Shoes and door frames hit a reception robot at the bottom edge, so a rim runs round its base. This is the left front section. Origin: the robot's middle at floor level, x left, y back, z up.

- It hangs under a steel plate at z 55, with M4 threads at (130, -178), (215, -76), (176, 20) and (135, 110).
- Outside it continues the skirt above: 249 mm half width, front at y -200.
- The next sections start at x 0 and at y 125.
- It holds three range sensors, 14 mm across with a 17 mm flange, at z 36: two facing forward at x 26 and 104, one facing outward at y 70.
- A contact strip is stuck on from z 46 to 54; its lead enters at x 0.
- A castor wheel, 50 x 28 mm, turns close inside at (174, -165, 25).
- A drop sensor at (186, -116, 49) looks out under it, 28 degrees to the left of straight ahead and 26 degrees down. Its view is 8 mm wide and reaches up to z 20 at the wall: keep it free.
- Keep 15 mm off the floor.
- 60 a year.

A curved wall with lugs, sensor seats and a changing thickness would need a complicated mould. At 60 a year I sinter it in PA12, which is tough enough for kicks, then fill and paint it.

The castor decides the section. Below z 40, where the wheel comes close, the wall is only 2.5 mm. Above that it is 6.5 mm, and that thick band lies right behind the contact strip, where the knocks arrive. The lower edge stays 22 mm off the floor, 2 mm above the drop sensor's view.

Four lugs, 5 mm thick, reach in from the wall to the plate's threads, with 4.6 mm holes for M4 screws from below. Each sensor gets a 21 mm boss, because the thin wall alone would not guide it, with a 14.2 mm bore and a 17.4 mm recess for its flange. The wall leans in below z 32, so a seat level with the wall at that height would leave the flange's lower edge up to 1.2 mm off it. Each seat and its boss therefore lie 1.5 mm deeper, and the flange bears all round.

Both ends stand back 0.1 mm from the joints, so paint and tolerance do not force the sections apart. Half of the hole for the strip's lead lies in the front end.

The model, in build123d:

```python
"""Left rim."""

import math
from bisect import bisect
from functools import cache
from itertools import accumulate
from build123d import *

WALL = 2.5
SEAM = 0.1  # each section stands back so far from its joints
FAR = 600  # reach of cutting bodies
SKIRT = ((55, 249, -200, 285, 72, 54), (90, 246, -197, 283, 74, 42), (130, 235, -187, 270, 77, 28), (170, 213, -171, 246, 80, 20), (210, 184, -154, 214, 83, 16),
         (260, 151, -134, 171, 88, 10), (310, 127, -118, 135, 93, 4), (355, 116, -109, 114, 97, 0), (394, 112, -104, 106, 100, 0))
RIM = ((22, 244, -195, 280, 67, 54), (32, 247, -198, 283, 70, 54), (44, 248, -199, 284, 71, 54), (55, 248, -199, 284, 71, 54))
SKIRT_CROWN = 14
REAR_RIM = 125  # the rim is parted here to fit the printer
FOOT_D = 14
SIDE_LUGS, REAR_LUGS, RIM_LUG = ((130, -178, -90), (215, -76, 20), (176, 20, 20), (135, 110, 20)), ((116, 166, 20), (-116, 166, 160), (0, 262, 90)), 5  # the rim's
RIM_WALL, RIM_STEP = 6.5, 40  # the rim takes the kicks: it is thin only at the height of the castors' axles
BUMPER_Z = 46
BUMPER_H = 8
SONAR_X = (26, 104)
REAR_SONAR_X = 26
SIDE_SONAR_Y = 70
SONAR_Z = 36
SONAR_D = 14
SONAR_SINK = 1.5  # the flanges' seats lie so far behind the wall's face at z 32, because it leans in below
VEST = ((690, 157, -104, 121, 4.4), (800, 156, -108, 116, 3.6), (900, 155, -111, 113, 3), (990, 158, -112, 112, 2.9), (1040, 166, -112, 113, 3), (1095, 180, -110, 113, 3.2),
        (1150, 198, -100, 108, 3), (1190, 200, -84, 98, 2.5), (1208, 184, -69, 88, 2.3), (1222, 150, -56, 76, 2.1), (1231, 92, -46, 61, 2.1), (1242, 66, -40, 53, 2), (1256, 52, -36, 48, 2))
PLATE_Z = 55
SIDE = Plane.XZ  # sketches on it are x, z; its normal points to the front


def both(spots):
    return [(way * x, *rest) for x, *rest in spots for way in (1, -1)]


def aim(point, way):
    return Location(Plane(origin=point, z_dir=way))


def oval(half, front, back, power):
    """The +x half of a full oval, from front to back."""
    mid = 0 if back > -front / 2 else (front + back) / 2 * (1 + 2 * back / front)
    turns = [math.pi * (k / 240 - 0.5) for k in range(241)]
    return [Vector(half * abs(math.cos(t)) ** (2 / power), mid + ((back if t > 0 else front) - mid) * abs(math.sin(t)) ** (2 / power)) for t in turns]


def trefoil(half, front, back, corner, tail):
    """The +x half of a blunt triangle with round corners and crowned sides, from front to back."""
    centres = [Vector(way * x, y) for x, y in ((half - corner, front + corner), (tail, back - corner)) for way in (1, -1)]
    points = []
    for k in range(241):
        way = Vector(math.sin(math.pi * k / 240), -math.cos(math.pi * k / 240))
        shares = [weight * math.exp(c.dot(way) / SKIRT_CROWN) for c, weight in zip(centres, (2, 2, 1, 1))]
        points.append(sum((c * (s / sum(shares)) for c, s in zip(centres, shares)), way * corner))
    return points


def spaced(half, count=14):
    """Points all round an outline, closer where it turns."""
    legs = [b - a for a, b in zip(half, half[1:])]
    whole = sum(leg.length for leg in legs)
    run = [0, *accumulate(2 * b.length / whole + a.get_angle(b) / 180 for a, b in zip([legs[0], *legs], legs))]
    spots = [(bisect(run, s := run[-1] * k / count) - 1, s) for k in range(1, count)]
    points = [half[0], *(half[i] + legs[i] * ((s - run[i]) / (run[i + 1] - run[i])) for i, s in spots), half[-1]]
    return points + [Vector(-p.X, p.Y) for p in points[-2:0:-1]]


def even(rows, count):
    """Rows at even steps, on curves that pass through the given ones and never overshoot them."""
    steps = [math.hypot(b[0] - a[0], max(abs(v - u) for u, v in zip(a[1:4], b[1:4]))) for a, b in zip(rows, rows[1:])]
    rates = [[(v - u) / h for u, v in zip(a, b)] for a, b, h in zip(rows, rows[1:], steps)]
    slopes = [rates[0], *([2 * p * q / (p + q) if p * q > 0 else 0 for p, q in zip(a, b)] for a, b in zip(rates, rates[1:])), rates[-1]]
    out = []
    for i in range(count):
        s, k = i * sum(steps) / (count - 1), 0
        while k < len(steps) - 1 and s > steps[k]:
            s, k = s - steps[k], k + 1
        t, h = s / steps[k], steps[k]
        out.append([(1 + 2 * t) * (1 - t) ** 2 * a + t * (1 - t) ** 2 * h * p + t * t * (3 - 2 * t) * b + t * t * (t - 1) * h * q
                    for a, b, p, q in zip(rows[k], rows[k + 1], slopes[k], slopes[k + 1])])
    return out


@cache
def skin(rows, wall=0.0, lid=False):
    """A smooth solid through rows; with wall, the room inside it, which runs past the ends unless a lid closes the top."""
    outline = trefoil if rows in (SKIRT, RIM) else oval
    levels = even(rows, min(2 * len(rows), 20) + 14 * (rows is VEST))
    rings = [spaced(outline(*row[1:])) for row in levels]
    wires = []
    for k, ring in enumerate(rings):
        low, high = max(k - 1, 0), min(k + 1, len(rings) - 1)
        outs = [(b - a).cross(Vector(0, 0, 1)).normalized() for a, b in zip([ring[-1], *ring], [*ring[1:], ring[0]])]
        slopes = [(b - a).dot(n) / (levels[high][0] - levels[low][0]) for a, b, n in zip(rings[low], rings[high], outs)]
        rise = wall * sum(s / math.hypot(1, s) for s in slopes) / len(slopes)
        if wall and k == 0:
            rise = -wall / 3
        if wall and k == len(rings) - 1 and not lid:
            rise = wall / 3
        points = [p - n * (wall * math.hypot(1, s) - rise * s) + Vector(0, 0, levels[k][0] + rise) for p, n, s in zip(ring, outs, slopes)]
        start = len(points) * 5 // 8  # the surface closes clear of every seam
        wires.append(Wire([Edge.make_spline(points[start:] + points[:start], periodic=True, parameters=list(range(len(points) + 1)))]))
    return Solid.make_loft(wires)


def rods(places, diameter, length, start=0):
    """Bosses or holes, each along z of its place."""
    return [Solid.make_cylinder(diameter / 2, length, Plane(place * Pos(0, 0, start))) for place in places]


def closing(spots, y, way):
    """Places (x, z) on the face at y, with their z pointing outward; way is -1 in front and 1 behind."""
    return [aim((x, y, z), (0, way, 0)) for x, z in spots]


def span(x, low, high):
    return Solid.make_box(2 * x, 2 * FAR, high - low, Plane((-x, -FAR, low)))


def feet(spots, z, height):
    with BuildPart() as pads:
        with BuildSketch(Plane.XY.offset(z)):
            with Locations(*[Location((x, y), way) * Pos(FOOT_D, 0) for x, y, way in spots]):
                SlotCenterToCenter(2 * FOOT_D, FOOT_D)
        extrude(amount=height)
    return pads.solids()


def rim_place(sign, y):
    """The place on the rim's side that is nearest to y, with z outward."""
    outline = trefoil(*RIM[1][1:])
    a, b = min(zip(outline, outline[1:]), key=lambda leg: abs(leg[0].Y + leg[1].Y - 2 * y))
    spot = a + (b - a) * ((y - a.Y) / (b.Y - a.Y))
    return aim((sign * spot.X, y, SONAR_Z), (sign * (b.Y - a.Y), a.X - b.X, 0))


SONARS = {**{f"{side} rim": [*(aim((sign * x, RIM[1][2] + SONAR_SINK, SONAR_Z), (0, -1, 0)) for x in SONAR_X), rim_place(sign, SIDE_SONAR_Y) * Pos(0, 0, -SONAR_SINK)] for side, sign in (("Left", 1), ("Right", -1))},
          "Rear rim": closing(both([(REAR_SONAR_X, SONAR_Z)]), RIM[1][3] - SONAR_SINK, 1)}


@cache
def rim_shell():
    spots, sonars = [*SIDE_LUGS, *REAR_LUGS], SONARS["Left rim"] + SONARS["Rear rim"]
    with BuildPart() as room:
        add([skin(RIM, RIM_WALL), skin(RIM, WALL) & span(FAR, 0, RIM_STEP)])
        add(feet(spots, PLATE_Z - RIM_LUG, 2 * RIM_LUG) + rods(sonars, SONAR_D + 7, 12, -4), mode=Mode.SUBTRACT)
    with BuildPart() as shell:
        add(skin(RIM))
        add(room.part, mode=Mode.SUBTRACT)
        add(rods([Pos(x, y, PLATE_Z - RIM_LUG) for x, y, _ in spots], 4.6, RIM_LUG), mode=Mode.SUBTRACT)
        add(rods(sonars, SONAR_D + 0.2, 10, -9) + rods(sonars, SONAR_D + 3.4, 8), mode=Mode.SUBTRACT)
        add(rods([aim((0, RIM[-1][2] - 1, BUMPER_Z + BUMPER_H / 2), (0, 1, 0))], 3.4, 2 * RIM_WALL), mode=Mode.SUBTRACT)  # for the contact strips' lead
    return shell.part


def side_part(whole, gap=SEAM):
    with BuildPart() as part:
        add(whole)
        split(bisect_by=Plane.YZ.offset(gap))
        split(bisect_by=SIDE.offset(gap - REAR_RIM))
    return part.part


@cache
def make_left_rim():
    return side_part(rim_shell())


result = make_left_rim()
```
